Each shuffler needs six of these single-cell contacts, so 1,200,000 a year. One stands upright at the end of an AA cell, in an ABS battery box that is filled from below.

Datum is the underside of the box's roof. The cell's axis is 7.85 mm below it, the door 15 mm below. The contact slides up into a slot in the end wall, which narrows from 9.5 x 0.9 mm at its mouth to 9.2 x 0.6 at the roof. Toward the cell the slot is open over its middle 7.6 mm, or 7.3 at the roof. The roof is 1.6 mm thick and has an opening 7.5 x 1.3 mm over the slot. The contact must not drop out when the cells are changed.

It meets either a cell's plus cap or a coil spring of 5.2 mm outside and 0.45 mm wire, which must stay centred. The spring is soldered to the contact before fitting. The push is about 4 N. The current is 0.6 A, or some 4 A briefly in a short. A lead is soldered on above the roof after fitting, and the ABS must not soften.

At over a million a year this is a progressive stamping, in 0.3 mm mild steel with nickel plating for contact and solder. The plate is 9 x 14.6 mm and keeps 0.2 mm of side play at the slot's narrow end.

A cone 1 mm high is pressed out on the cell's axis. It meets a plus cap, and its 4.2 mm foot fits inside the spring's 4.3 mm bore, so one piece serves both ends of a cell.

Two claws, 1.6 mm wide, pass through the roof's opening and are folded over it after fitting. They leave the press straight and reach 5.4 mm above the datum, since folded claws would not pass the opening. They hold the contact up when the box is empty. Their inner bend radius is 1 mm, over three thicknesses.

Between them a narrow tag stays upright. Its solder eye is 10 mm above the datum and so 8.4 mm above the roof's top. The heat has to travel down a strip of only 2.6 x 0.3 mm before it reaches the ABS.

CAD program (CadQuery, mm):

```python
"""Battery terminal, drawn as fitted, with its claws folded.

It lies on its back: y is up in the box, z points to the cell, and the datum, the roof's underside, is at y = 14.6.
"""

import cadquery as cq

THIN = 1.6
BOTTOM = 6.5
SOLDER_HOLE = 1.2
BOX_ROOF = 23.1
CELL_D = 14.3
CELL_Z = BOTTOM + THIN + CELL_D / 2  # the cells lie on the door
STRIP_T, CONTACT_W, CONTACT_H, TAG_W, TAG_L, TAG_EYE = 0.3, 9, 14.6, 2.6, 11.5, 10
CLAW_AT, CLAW_W, CLAW_L, BEND_R = 2.8, 1.6, 3, 1
DIMPLE_D = 2.2
DIMPLE_H = 1
DIMPLE_AT = CELL_Z - BOX_ROOF + CONTACT_H
SIDES = (1, -1)


def dimple(x, z):
    """A round boss or core that has the dimple's diameter at its tip, and widens toward z at 45 degrees."""
    return cq.Solid.makeCone(DIMPLE_D / 2 + DIMPLE_H, DIMPLE_D / 2, DIMPLE_H, cq.Vector(x, DIMPLE_AT, z))


def folded_claw():
    """A bend upward from the origin, and the straight strip beyond it."""
    outer = BEND_R + STRIP_T
    return (
        cq.Workplane("YZ")
        .moveTo(0, 0)
        .radiusArc((outer, outer), -outer)
        .vLine(CLAW_L)
        .hLine(-STRIP_T)
        .vLine(-CLAW_L)
        .radiusArc((0, STRIP_T), BEND_R)
        .close()
        .extrude(CLAW_W / 2, both=True)
    )


def contact(width, dimples):
    # Battery contact: a dimple for each cell meets its plus or centres a coil, and two claws are folded over the box's roof
    neck = THIN - BEND_R
    plate = (
        cq.Workplane("XY")
        .box(width, CONTACT_H, STRIP_T, centered=(True, False, False))
        .edges("|Z")
        .fillet(0.5)
    )
    necks = (
        cq.Workplane("XY")
        .pushPoints([(side * CLAW_AT, CONTACT_H + neck / 2) for side in SIDES])
        .rect(CLAW_W, neck)
        .extrude(STRIP_T)
    )
    plate = plate.union(necks)
    for x in dimples:
        plate = plate.union(cq.Workplane(obj=dimple(x, STRIP_T)))
        plate = plate.cut(cq.Workplane(obj=dimple(x, 0)))
    for side in SIDES:
        plate = plate.union(folded_claw().translate((side * CLAW_AT, CONTACT_H + neck, 0)))
    return plate


# Its tag stays upright, so that the eye is soldered well clear of the plastic
tag = (
    cq.Workplane("XY", origin=(0, CONTACT_H, 0))
    .center(0, TAG_L / 2)
    .rect(TAG_W, TAG_L)
    .center(0, TAG_EYE - TAG_L / 2)
    .circle(SOLDER_HOLE / 2)
    .extrude(STRIP_T)
)
terminal = contact(CONTACT_W, [0]).union(tag)

result = terminal
```
